I need the sensing body of a six-axis force sensor, between a robot's wrist and its tool flange. z = 0 is the wrist's seat, and z points to the tool.

Wrist side: the seat lies between 29.5 and 36 mm radius, in a 72 mm bore. Screws M2.5 come up through it on a 66 mm circle, six from 0°, with a 3 mm dowel at 30°. Tool side: a boss of 14.2 mm radius seats at z = 7, with an 8 mm pilot 2 mm long, six M4 threads from 0° on a 19 mm circle and two 3 mm dowels at 12 mm radius, 30° and 150°. The flange round the boss starts 0.7 mm higher. A 58 mm circuit board mounts behind you at z = -2.5, by three M2.5 screws on a 51.4 mm circle, at 90°, 210° and 330°.

Three foil gauges, 7.4 x 4.6 mm with two bridges each, do the measuring. The range is 10 Nm of tilt, and 28 Nm must leave no permanent set. 4,000 a year.

Three gauges with two bridges each give six signals, so I join a hub and a ring by three spokes, 120° apart, each with one gauge. Everything is one piece of 7075-T6, because a joint at the end of a spoke could slip and spoil the zero.

The spokes are 5 mm square and 8 mm long. 10 Nm puts 10,000 / (1.5 × 18.5) = 360 N on the worst one, and 360 × 4 / 20.8 gives 69 MPa at its ends, or about 0.1% strain: a clear signal. 28 Nm gives 193 MPa, well below yield.

The body is turned from bar. A groove 2 mm deep in the back gives the gauges a flat, sunken face, and the windows are milled with 1.6 mm corner radii. The hub's screw heads are sunk 4.3 mm, to both sides of each spoke's root. A 2.5 mm rim with three threads holds the board clear of the gauges. The surface is tumbled only.

The part in build123d (millimetres):

```python
"""Sensor spider."""

import math
from functools import cache
from build123d import *

CLEAR = {2.5: 2.9, 3: 3.4, 4: 4.5, 5: 5.5, 6: 6.6, 8: 8.5}
COUNTERBORE = {2.5: 4.8, 3: 5.8, 4: 7.5, 5: 9, 6: 10.5}
SLIP = 0.06  # off the radius of a large spigot
SPIDER_R = 36
SPIDER = 7
SPIDER_RIM = 2.5
SPIDER_HUB, SPIDER_RING, SPOKE, SPOKES = 14.5, 22.5, 5, (90, 210, 330)  # the spokes are square
SPOKE_FACE, SPOKE_GROOVE = SPIDER - SPOKE, (SPIDER_HUB - 0.2, SPIDER_RING + 0.2)  # where the gauges lie
SENSOR_CIRCLE = 33
HUB_CIRCLE = 9.5
TOOL_BOARD_R = 29
TOOL_BOARD_CIRCLE = 25.7
HUB_SEAT = 4.3  # the screws stand to both sides of each spoke's root
SENSOR_PIN = 3
HUB_PINS = (12, (30, 150))
RING_PIN = 30


def polar(radius, angle):
    return radius * math.cos(math.radians(angle)), radius * math.sin(math.radians(angle))


def contour(corners):
    """A closed outline as (point, radius of the arc that leads to it). A corner may end in "C" or "R" and a size."""
    steps = []
    for k, corner in enumerate(corners):
        here = Vector(corner[:2])
        if len(corner) == 2:
            steps.append((here, 0))
            continue
        back, on = ((Vector(c[:2]) - here).normalized() for c in (corners[k - 1], corners[(k + 1) % len(corners)]))
        rounded, size = corner[2] == "R", corner[3]
        leg = size / math.tan(math.radians(back.get_angle(on)) / 2) if rounded else size
        steps += [(here + back * leg, 0), (here + on * leg, math.copysign(size, back.cross(on).Z) * rounded)]
    return steps


def sketch(corners, plane=Plane.XZ):
    steps = contour(corners)
    with BuildSketch(plane) as section:
        with BuildLine():
            for (start, _), (end, radius) in zip(steps[-1:] + steps, steps):
                if radius:
                    RadiusArc(start, end, radius)
                else:
                    Line(start, end)
        make_face()
    return section.sketch


def ring_section(inner, outer, low, high, edge=0):
    broken = ("C", edge) if edge else ()
    return [(inner, low, *broken), (outer, low, *broken), (outer, high, *broken), (inner, high, *broken)]


def ring(inner, outer, low, high, edge=0):
    with BuildPart() as part:
        revolve(sketch(ring_section(inner, outer, low, high, edge)), Axis.Z)
    return part.part


SPIDER_SECTION = [(4, 0), (SPIDER_RING + 0.5, 0), (SPIDER_RING + 0.5, -SPIDER_RIM), (TOOL_BOARD_R, -SPIDER_RIM, "C", 0.3), (TOOL_BOARD_R, 0),
                  (SPIDER_R - SLIP, 0, "C", 0.4), (SPIDER_R - SLIP, SPIDER, "C", 0.3), (4, SPIDER, "C", 0.3)]


def hub_pin_places():
    return [polar(HUB_PINS[0], angle) for angle in HUB_PINS[1]]


@cache
def spider_windows():
    with BuildSketch() as windows:
        Circle(SPIDER_RING)
        Circle(SPIDER_HUB, mode=Mode.SUBTRACT)
        for angle in SPOKES:
            Rectangle(SPIDER_R, SPOKE, rotation=angle, align=(Align.MIN, Align.CENTER), mode=Mode.SUBTRACT)
        fillet(windows.vertices().filter_by(lambda v: abs(v.Y) > 0.01), 1.6)
    return windows.sketch


@cache
def make_sensor_spider():
    """Hub and ring, joined by three gauged spokes"""
    with BuildPart() as spider:
        revolve(sketch(SPIDER_SECTION), Axis.Z)
        extrude(spider_windows(), SPIDER, mode=Mode.SUBTRACT)
        add(ring(*SPOKE_GROOVE, -0.5, SPOKE_FACE), mode=Mode.SUBTRACT)
        with Locations(*hub_pin_places(), polar(SENSOR_CIRCLE, RING_PIN)):
            Hole(SENSOR_PIN / 2 + 0.01)
        with PolarLocations(SENSOR_CIRCLE, 6):
            Hole(2.5 / 2)
        with PolarLocations(TOOL_BOARD_CIRCLE, 3, SPOKES[0]):
            Hole(2.5 / 2)
        with PolarLocations(HUB_CIRCLE, 6):
            Hole(CLEAR[4] / 2)
            Hole(COUNTERBORE[4] / 2, HUB_SEAT)
    return spider.part


result = make_sensor_spider()
```
